Two needles side by side, 3.3 mm across together, are rinsed on the outside by dipping them into a narrow standing column of water that is fed from below and overflows into a cup round it. Heights are from the deck on which the polypropylene cup stands: its rim is at +80, its bore is 24 mm, its conical floor has a 9.5 mm hole on the axis from −9 to about +6, and the needles come down to −17 and may stand 1.5 mm off centre. The column's joint to the floor must be tight for good against dilute acid, a hose of 4 mm bore brings 100 mL a minute from below, nothing may reach lower than −40, and 300 are needed a year.

The well is a long tube closed below but for its feed. It is turned from PP rod, the cup's own material, so it can be spin welded into the floor without glue or seal.

The bore is 7.5 mm, which leaves about 2 mm round a centred pair of needles. It is 93 mm deep at full diameter, from a rim at +75 to −18, just below the needles' lowest point. It holds about 4 mL, which the feed renews in 2.5 s.

The rim lies 5 mm below the cup's, so water spills inside. Outside, 10 mm leaves a 7 mm wide ring for the overflow. Up to +2 the body is 9.4 mm, so it enters its 9.5 mm hole freely.

The 10 mm begins at +2, so only the last 3.6 mm melt into the hole, with 0.25 mm a side, where such a weld wants 0.2 to 0.3 mm. A body of 9.58 mm all the way down would have only 0.04 mm a side to melt, and nearly 20 mm of it would first have to pass through the hole, which wears that little away. The welding machine's depth stop sets the rim's height.

A 4.5 mm barb, drilled 2.5 mm, takes the hose and ends at −38.

CAD program (build123d, mm):

```python
"""Wash well. Fed from below, it overflows into the wash cup, into whose floor it is spin welded.
z = 0 is where the barb meets the body, 29 mm below the deck."""

from dataclasses import dataclass
from math import radians, tan
from build123d import *

UP, DOWN = (0, 0, 1), (0, 0, -1)
HANGING = (Align.CENTER, Align.CENTER, Align.MAX)
Z_DECK = 203
WELL_D = 10
WELL_SEAT = 9.5
WELL_BORE = 7.5
WELL_L = 104
Z_WELL = 174


@dataclass(frozen=True)
class Bore:
    """A drilled hole. depth is that of its full diameter; a blind one ends in the drill's point."""
    at: tuple
    along: tuple
    d: float
    depth: float
    blind: bool = False
    thread: float = 0
    thread_depth: float = 0
    sink: float = 0
    reamed: bool = False


def drilled(points, along, d, depth, blind=False):
    return [Bore(p, along, d, depth, blind) for p in points]


def drill(bores):
    """Cuts the holes into the piece that is being built."""
    for b in bores:
        mouth = Plane(b.at, z_dir=-Vector(b.along))
        with Locations(mouth):
            Cylinder(b.d / 2, b.depth, align=HANGING, mode=Mode.SUBTRACT)
            if b.thread:
                Cylinder(b.thread / 2, b.thread_depth, align=HANGING, mode=Mode.SUBTRACT)
            if b.sink:
                Cone(0, b.sink / 2, b.sink / 2, align=HANGING, mode=Mode.SUBTRACT)
        if b.blind:
            with Locations(mouth.offset(-b.depth)):
                Cone(0, b.d / 2, b.d / 2 / tan(radians(59)), align=HANGING, mode=Mode.SUBTRACT)


def half_section(points):
    """The face to revolve about z, from corners (radius, z); a third number rounds the way there with that radius."""
    with BuildSketch(Plane.XZ) as section:
        with BuildLine():
            for a, b in zip(points, points[1:] + points[:1]):
                if len(b) == 3:
                    RadiusArc(a[:2], b[:2], b[2])
                else:
                    Line(a[:2], b[:2])
        make_face()
    return section.sketch


# The body enters the cup's hole freely up to its neck, 2 mm above the deck; from there on it is wider, and melts into the hole
WELL_NECK = Z_DECK + 2 - Z_WELL
WELL = [(0, -9), (1.8, -9), (2.25, -7), (2.25, 0), (WELL_SEAT / 2 - 0.5, 0), (WELL_SEAT / 2 - 0.05, 0.45), (WELL_SEAT / 2 - 0.05, WELL_NECK), (WELL_D / 2, WELL_NECK),
        (WELL_D / 2, WELL_L), (0, WELL_L)]
WELL_ROOM, WELL_PORT = drilled([(0, 0, WELL_L)], DOWN, WELL_BORE, WELL_L - 11, blind=True), drilled([(0, 0, -9)], UP, 2.5, 20)
points = WELL
bores = WELL_ROOM + WELL_PORT

with BuildPart() as piece:
    revolve(half_section(points), Axis.Z)
    drill(bores)

result = piece.part
```
